Customers solder an AWG 26 signal lead to each of these terminals on the edge of a motor's circuit board, 100,000 terminals a year, carrying 20 mA at most. Each one has a 0.6 mm plated hole through the 0.8 mm thick board, whose underside is free for solder, and takes the lead on top; its neighbours in the row are 1.16 to 1.23 mm away, centre to centre, and must not be bridged.

The current is trivial, so the size follows from soldering and spacing. A flat pad could lift when the customer reheats it; a pin through the board is held from the far side.

The head is 0.9 mm across, which leaves at least 0.26 mm to the next one when both are centred in their holes. It is 0.5 mm high and domed with a 0.4 mm radius, so solder wets over it and the lead has something to lie against. That gap is small, and the customer needs a fine iron.

The shank is 0.4 mm thick, 0.1 mm clear all round in the hole for solder to rise. Loose, two neighbours could shift to within 0.06 mm of each other, so a jig must hold the heads centred while the pins are soldered in. At 1.2 mm long it shows 0.4 mm under the board, enough for a fillet.

Cold heading forms head and shank in brass C260 without chips, which turning such a small pin at this count would make in plenty. Tin plating over a nickel undercoat keeps it solderable in store; without the nickel, zinc from the brass would come through the tin.

CAD program (FreeCAD, mm):

```python
"""Sensor pin."""

import math

import FreeCAD as App
import Part
from FreeCAD import Vector

SENSOR_HEAD_D, SENSOR_HEAD_H, SENSOR_DOME = 0.9, 0.5, 0.4
SENSOR_PIN_D = 0.4
SENSOR_PIN_LENGTH = 1.2  # soldered under the board; the user's lead goes on its head

head_r = SENSOR_HEAD_D / 2
pin_r = SENSOR_PIN_D / 2
dome_x = head_r - SENSOR_DOME
dome_z = SENSOR_HEAD_H - SENSOR_DOME

# Half section in the XZ plane, from the top of the dome round to its foot
outline = Part.makePolygon([
    Vector(dome_x, 0, SENSOR_HEAD_H),
    Vector(0, 0, SENSOR_HEAD_H),
    Vector(0, 0, -SENSOR_PIN_LENGTH),
    Vector(pin_r, 0, -SENSOR_PIN_LENGTH),
    Vector(pin_r, 0, 0),
    Vector(head_r, 0, 0),
    Vector(head_r, 0, dome_z),
])
dome = Part.Arc(
    Vector(head_r, 0, dome_z),
    Vector(dome_x + SENSOR_DOME * math.sqrt(0.5), 0, dome_z + SENSOR_DOME * math.sqrt(0.5)),
    Vector(dome_x, 0, SENSOR_HEAD_H),
).toShape()
section = Part.Face(Part.Wire(outline.Edges + [dome]))

pin = section.revolve(Vector(0, 0, 0), Vector(0, 0, 1), 360)

result = pin
Part.show(result)
```
